Inside a hollow robot joint, the gear's flexible cup has to drive the output through the bearing's inner ring. I need the piece in the middle, six a year, good for 484 N m at peak.

Call the bearing's gear-side end zero. The inner ring has a 60 mm bore and is 13 wide. The cup's boss face is at +4: 52 mm across, with a 26 mm bore and eight M8 threads on a 40 mm circle. Outside 52 mm the cup's floor begins at +4.5; it flexes and must not be touched. An output plate meets you at −10, inside the ring, and grips the ring's other end. A 3 mm pin on a 46 mm circle, midway between two of the threads, sets the angle between all three.

A 15 mm tube with a 13 mm bore, for cables, must turn with you and run true. The end that you hold is 15.02 mm across. The fixed housing's bore around you is 82 mm.

Torque passes by friction, so the faces must meet squarely under the eight M8 screws. At 28 kN each, a friction of 0.15 and a 20 mm radius, they carry 670 N m against 484. The pin only sets the angle.

The hub is turned from 7075. A 59.99 mm seat fills the bearing's bore, and a 68 mm flange faces the ring's end across 0.27 mm. A 0.3 mm shim, picked to suit the ring, closes that gap and is nipped by 0.03. Hub and output plate can then meet metal to metal, with the ring still held.

A 52 mm boss stands 1 mm off the flange, which keeps the flange 1.5 mm clear of the flexing floor. A 25.98 mm pilot centres the cup.

The tube is pressed 14 mm deep into a 15 mm bore, against a shoulder. The bearing seat is turned first, and soft jaws then hold it while the tube's bore is cut, so the two run true.

CAD program (build123d, mm):

```python
"""Large hub. Carries the flexspline and the cable tube in the bearing's inner ring.

The bearing's gear-side end, the brief's zero, lies at z = 11 here; z points toward the gear.
"""

from types import SimpleNamespace as Sizes
from build123d import *

CLEAR = {2.5: 2.9, 3: 3.4, 4: 4.5, 5: 5.5, 6: 6.6, 8: 9}  # ISO 273, medium
CAP_HEAD = {2.5: (4.5, 2), 3: (5.5, 2.5), 4: (7, 3), 5: (8.5, 4), 6: (10, 5), 8: (13, 6)}  # ISO 4762: head, key
FINE_FIT = 0.02
LEAD_IN = 0.5
DOWN = (Align.CENTER, Align.CENTER, Align.MAX)


def bolt_circle(diameter, count, z=0, start=0, down=False):
    return [Rot(0, 0, start + 360 * k / count) * Pos(diameter / 2, 0, z) * Rot(180 * down, 0, 0) for k in range(count)]


def bore(spots, diameter, depth):
    with Locations(*spots):
        Cylinder(diameter / 2, depth, align=DOWN, mode=Mode.SUBTRACT)


def turned(*outline):
    """The half section of a round piece, from its corners (diameter, z) or (diameter, z, chamfer)."""
    points = []
    for k, (diameter, z, *edge) in enumerate(outline):
        corner = Vector(diameter / 2, z)
        sides = [Vector(p[0] / 2, p[1]) - corner for p in (outline[k - 1], outline[(k + 1) % len(outline)])]
        points += [corner + side.normalized() * edge[0] for side in sides] if edge else [corner]
    with BuildSketch(Plane.XZ) as section:
        Polygon(*[(p.X, p.Y) for p in points], align=None)
    return section.sketch


UPPER_LINK = 410
MIDDLE_LINK = 366
LINK_RING = 18
BOSS_SCREWS = 8
LARGE = Sizes(
    name="Large", barrel=130, tube=124, length=(UPPER_LINK - LINK_RING) / 2, tip=165, egg=86, crown=8, cover_screw=108, shoulder=32, socket=21, mouth=((115, 70),), flank=(84, 51), sump=132,
    recess=114, seat=11, bearing=(60, 90, 13), races=(72, 77), lip=82, shim=75, seal=(68, 80), bolt=5, pcd=100, case_screw=65, case_pin=50, floor_screw=35,
    gear=32, spline=110, spline_z=38, spline_wide=14, teeth=81.3, boss=52, boss_bore=26, boss_pcd=40, boss_bolt=8, boss_high=8, hub_seat=-12, hub_screw=35,
    stator=85, stack=23, winding=5.5, air=63, rotor=51, rated=275, average=281, peak=484, motor_nm=2.3, motor_amps=6,
    grams=Sizes(outer=172, inner=128, spline=445, flex=178, wave=215, stator=410, rotor=140, seal=5),
)
SMALL = Sizes(
    name="Small", barrel=110, tube=104, length=(MIDDLE_LINK - LINK_RING) / 2, tip=131, egg=58, crown=15, cover_screw=72, shoulder=26, socket=39, mouth=((95, 92), (88, 104)), flank=(48, 47), sump=92,
    recess=90, seat=10, bearing=(40, 65, 10), races=(50, 54), lip=59, shim=50, seal=(47, 58), bolt=4, pcd=75, case_screw=55, case_pin=45, floor_screw=30,
    gear=25, spline=85, spline_z=35, spline_wide=10, teeth=63.5, boss=40, boss_bore=20, boss_pcd=30, boss_bolt=6, boss_high=7, hub_seat=-10, hub_screw=30,
    stator=70, stack=18, winding=5, air=51, rotor=40, rated=140, average=140, peak=229, motor_nm=1.25, motor_amps=5.5,
    grams=Sizes(outer=85, inner=65, spline=210, flex=84, wave=100, stator=270, rotor=90, seal=3),
)
TUBE_BEARING = (15, 21, 4)
WAVE_FLAT = 9.2
BRAKE_FLAT = 11.7
CABLE_TUBE = TUBE_BEARING[0]
CABLE_TUBE_BORE = 13
SHIM = 0.3
NIP = 0.03
HUB_PIN = (3, 20)
BRAKE_HIGH = 12
SHIELD = 1
SPACER = 12
ENCODER_HIGH = 5
ENCODER_GAP = 0.4
for s in (LARGE, SMALL):
    s.bearing_z = s.seat - s.bearing[2]
    s.hub_z = s.bearing_z + 3
    s.flex_z = s.seat + 4
    s.case_z = s.spline_z + s.spline_wide
    s.pilot_z = s.case_z + 5
    s.stack_z = s.case_z + 4 + s.winding
    s.shield_z = s.stack_z + s.stack + s.winding + 1
    s.brake_z = s.shield_z + 5
    s.front_bearing_z, s.rear_bearing_z = s.case_z - 4, s.shield_z - 4
    s.encoder_z = s.brake_z + BRAKE_HIGH + SHIELD
    s.motor_ring_z, s.output_ring_z = s.encoder_z + ENCODER_GAP, s.encoder_z + ENCODER_HIGH + 2 * ENCODER_GAP
    s.board_z = s.encoder_z + SPACER
    s.lead_r = s.stator / 2 - 3
    s.well = s.boss_pcd + CAP_HEAD[s.boss_bolt][0] + 2
    s.flats = ((s.spline_z - 6, s.case_z - 7, WAVE_FLAT), (s.brake_z, s.motor_ring_z + ENCODER_HIGH, BRAKE_FLAT))


def boss_bolts(s, z, down=False):
    return bolt_circle(s.boss_pcd, BOSS_SCREWS, z, 0, down)


def hub_pin(s, z):
    """Clocks flexspline and output plate to the hub."""
    return bolt_circle(s.boss - 6, 1, z, 22.5)


s = LARGE

low, seat, shoulder, pilot = s.hub_z, s.bearing[0] - 0.01, s.seat + SHIM - NIP, s.boss_bore - FINE_FIT
with BuildPart() as hub:
    revolve(turned((CABLE_TUBE_BORE, low), (seat, low, LEAD_IN), (seat, shoulder), (s.seal[0], shoulder), (s.seal[0], s.flex_z - 1), (s.boss, s.flex_z - 1), (s.boss, s.flex_z),
                   (pilot, s.flex_z), (pilot, s.flex_z + 3, LEAD_IN), (CABLE_TUBE, s.flex_z + 3, LEAD_IN), (CABLE_TUBE, low + 3), (CABLE_TUBE_BORE, low + 3)), Axis.Z)
    bore(boss_bolts(s, s.flex_z), CLEAR[s.boss_bolt], s.flex_z - low)
    bore(hub_pin(s, s.flex_z), HUB_PIN[0], s.flex_z - low)

result = hub.part
```
